Design the conductor that takes RF from a panel jack to a strap deeper in the box: 7.7 A rms at 13.56 MHz.

Distances run inward from the front panel's outer face. The jack ends in a shoulder at 8 mm with an M4 stud, 8 mm long. The strap's face is at 172 mm and is fixed by an M4 screw on the same axis. Between 136 and 163 mm the conductor passes through a plastic bush with an 8.2 mm bore, inside a current sensor. The bore's mouth on the panel side is coned out to 11.2 mm.

It is fitted to the jack first and enters the bush blind as the panel is pushed on. The strap's screw is tightened last, and that must not turn the joint at the jack. 300 a year, indoors.

The bush's bore fixes the diameter: 8 mm leaves 0.2 mm play, and 8 mm is a stock bar size, so the outside needs no turning. C360 brass threads well and is stiff enough to hold its line over 164 mm. It gets 10 µm of silver for the RF current in its skin.

Both ends are drilled and tapped M4, 13 mm deep, which takes the whole 8 mm stud and leaves 2 mm of wall round the thread, or 1.5 mm at the spanner flats.

Two flats, 7 mm across, cover the last 7 mm at the strap end, from 165 to 172 mm. They lie 2 mm beyond the bush, so a spanner can hold the rod while the strap's screw is tightened, and the jack's stud sees none of that torque. A 0.5 mm chamfer on the same end helps it into the bush.

The model, in CadQuery:

```python
"""Input rod. z = 0 is the jack end, 8 mm in from the panel's outer face; z runs toward the strap."""

import cadquery as cq

CHAMFER = 1
FLATS_L = 7
TAP_DEPTH = 13
ROD_D, ROD_FROM, ROD_TO, ROD_FLATS = 8, 8, 172, 7


def spanner_flats(across, top):
    return (
        cq.Workplane("XY", origin=(0, 0, top - FLATS_L))
        .pushPoints([(-across, 0), (across, 0)])
        .rect(across, 2 * across)
        .extrude(FLATS_L)
    )


length = ROD_TO - ROD_FROM

result = (
    cq.Workplane("XY")
    .circle(ROD_D / 2)
    .extrude(length)
    .faces(">Z")
    .edges()
    .chamfer(CHAMFER / 2)
    .cut(spanner_flats(ROD_FLATS, length))
    .faces("<Z")
    .workplane(origin=(0, 0, 0))
    .hole(4, TAP_DEPTH)
    .faces(">Z")
    .workplane(origin=(0, 0, length))
    .hole(4, TAP_DEPTH)
)
```
